- End stop for a robot forearm that rolls ±270°, more than a full turn, so the stop must travel with the joint.
- Datum: roll axis, at the fixed link's face. The turning link's face is 1 mm away.
- Each face has a ring groove of 45 mm mean radius, 5.1 mm wide and 7 mm deep, ending ±158.2° from its middle. The corners of its ends are rounded to 2.52 mm. Both links are cast aluminium A356.
- At both ends of each groove a urethane pad lies on the floor: 4 mm wide, 3.5 mm high, 10 mm long (12.7°). It may be pressed by a quarter of its length at most.
- The pads are met at ±271°; after that, metal must land on the grooves' ends.
- Peak drive torque 44 N m, or 980 N at that radius.
- Greased, closed in, never adjusted.
- 1,000 a year.

A loose curved key in both grooves lets each groove give half the turn, 135.5°. It is milled from C45 in two set-ups and blackened.

The key has two lengths. Its top and bottom blocks reach down beside the pads and span ±10°: 158.2 − 12.7 − 10 = 135.5°, where they meet the pads. The middle, 7 mm thick, is longer at ±19.55°. It passes over the pads with 0.5 mm to spare and lands on the groove's end when they are pressed by a quarter.

The middle stands 3 mm deep in each groove, so the peak torque presses 980 / (4.8 × 3) = 68 MPa on the end, averaged over the key's width. Its ends are rounded to 2.35 mm, a little tighter than the groove's, so they first touch on a strip about 1 mm wide, at 980 / (1 × 3) = 330 MPa. That is above the cast aluminium's yield: the groove's end beds in a little under the first such load.

The key is 4.8 mm wide and 14.7 mm high. That leaves 0.15 mm on each side, above and below, so it slides on grease without tipping much.

CAD program (CadQuery, mm):

```python
"""Stop key."""

import math
import cadquery as cq

radius, width, depth = 45, 4.8, 7
half = 10  # degrees from the key's middle to the ends of its top and bottom blocks
pad = 10  # a pad's length
land = 3  # how deep the key's middle stands in each groove
JOINT_GAP = 1
STOP_CORNER = 2.5
PAD_SQUEEZE = 0.25
KEY_PLAY = 0.15


def polar(r, degrees):
    return r * math.cos(math.radians(degrees)), r * math.sin(math.radians(degrees))


pad_sweep = math.degrees(pad / radius)
shoulder = depth - KEY_PLAY - land
low, high = KEY_PLAY - depth, JOINT_GAP + depth - KEY_PLAY
end = half + (1 - PAD_SQUEEZE) * pad_sweep
inner, outer = radius - width / 2, radius + width / 2

# A curved strip with rounded corners
part = (
    cq.Workplane("XY")
    .workplane(offset=low)
    .moveTo(*polar(outer, -end))
    .threePointArc((outer, 0), polar(outer, end))
    .lineTo(*polar(inner, end))
    .threePointArc((inner, 0), polar(inner, -end))
    .close()
    .extrude(high - low)
    .edges("|Z")
    .fillet(STOP_CORNER - KEY_PLAY)
)

# Shoulders at both ends of the top and bottom blocks
for level in (JOINT_GAP + land, low):
    recess = (
        cq.Workplane("XY", origin=(0, 0, level))
        .moveTo(radius - 25, 0)
        .lineTo(radius + 20, 0)
        .lineTo(radius + 20, 35)
        .lineTo(radius - 25, 35)
        .close()
        .extrude(shoulder)
        .rotate((0, 0, 0), (0, 0, 1), half)
    )
    part = part.cut(recess).cut(recess.mirror("XZ"))

result = part
```
